A robot's suction frame hangs on the end of a round boom. The joint between them is made by a pair of these pieces, one above and one below. Origin: middle of the frame's rear cross bar; x forward.

- Boom end: a tongue 30 mm thick and 50 mm across its round sides, with flat faces 40 mm wide, reaching from x = -55 to -15, with M6 threads at x = -45 and -25, y = ±10 on both faces.
- Rear bar: 30 × 30 mm profile along y, slot 8 on its centreline.
- Spine: the same profile along x, starting at x = 15.
- All three are flush above and below.
- Load: 6 kg at x = 295 mm plus about 5 kg of frame at x = 215 mm, with a 56 N m peak twist about x.
- Keep it light. 600 a year.

Three members meet flush at one point, so two flat plates can clamp them like a sandwich. The static moment at the tongue's front screws is 9.81 × (6 × 0.32 + 5 × 0.24) = 31 N m. Carried as a pull and a push in plates 34 mm apart, that is about 900 N each. Across the tongue's screw holes there are (40 - 2 × 6.6) × 4 = 107 mm² left, so the stress is about 8 MPa. A 4 mm plate of 6061-T6 is ample.

The outline is a cross. Its tail covers the tongue with four screws, its arms reach 38 mm each way along the rear bar with two, and its nose runs 100 mm along the spine with three. The long nose and the wide arms resist bending and twist. Over the bars the plate is 28 mm wide, 1 mm inside each edge. An 8 mm radius eases the corner between arm and spine.

It is symmetrical about x, so the same laser-cut piece serves above and below.

The model, in CadQuery:

```python
"""Boom plate. Two of them clamp the boom's tongue, the rear bar and the spine.

Here z = 0 is the clamping face, 15 mm above the middle of the rear bar; the lower plate is turned over.
"""

import cadquery as cq

CLEAR = {3: 3.4, 4: 4.5, 5: 5.5, 6: 6.6, 8: 9, 10: 11, 16: 18}
TONGUE = 40
BAR = 30
BOOM_PLATE, BOOM_PLATE_REACH, BOOM_PLATE_ARM, BOOM_PLATE_TAIL = 4, 115, 38, 20  # over and under the rear bar, measured from its middle
TONGUE_BOLTS = [(-45, -10), (-25, -10), (-25, 10), (-45, 10)]
CROSS_BOLTS = [(0, -28), (0, 28)]
SPINE_BOLTS = [(35, 0), (70, 0), (105, 0)]


def both_sides(half):
    """An outline from its corners on the +y side, given along x."""
    return [(x, -y) for x, y in half] + half[::-1]


def inner_corners(x, y):
    """The upright edges at (x, -y) and (x, y)."""
    return cq.selectors.BoxSelector((x - 1, -y - 1, -1), (x + 1, y + 1, BOOM_PLATE + 1))


w = BAR / 2 - 1
half = [
    (1 - BAR / 2 - TONGUE, BOOM_PLATE_TAIL),
    (-w, BOOM_PLATE_TAIL),
    (-w, BOOM_PLATE_ARM),
    (w, BOOM_PLATE_ARM),
    (w, w),
    (BOOM_PLATE_REACH, w),
]

plate = (
    cq.Workplane("XY")
    .polyline(both_sides(half)).close()
    .extrude(BOOM_PLATE)
    .edges("|Z and (>X or >Y or <Y)").fillet(4)
    .edges("|Z and <X").fillet(3)
    .edges("|Z").edges(inner_corners(-w, BOOM_PLATE_TAIL)).fillet(4)
    .edges("|Z").edges(inner_corners(w, w)).fillet(8)
)

result = (
    plate.faces(">Z").workplane(origin=(0, 0, 0))
    .pushPoints(TONGUE_BOLTS + CROSS_BOLTS + SPINE_BOLTS)
    .hole(CLEAR[6])
)
```
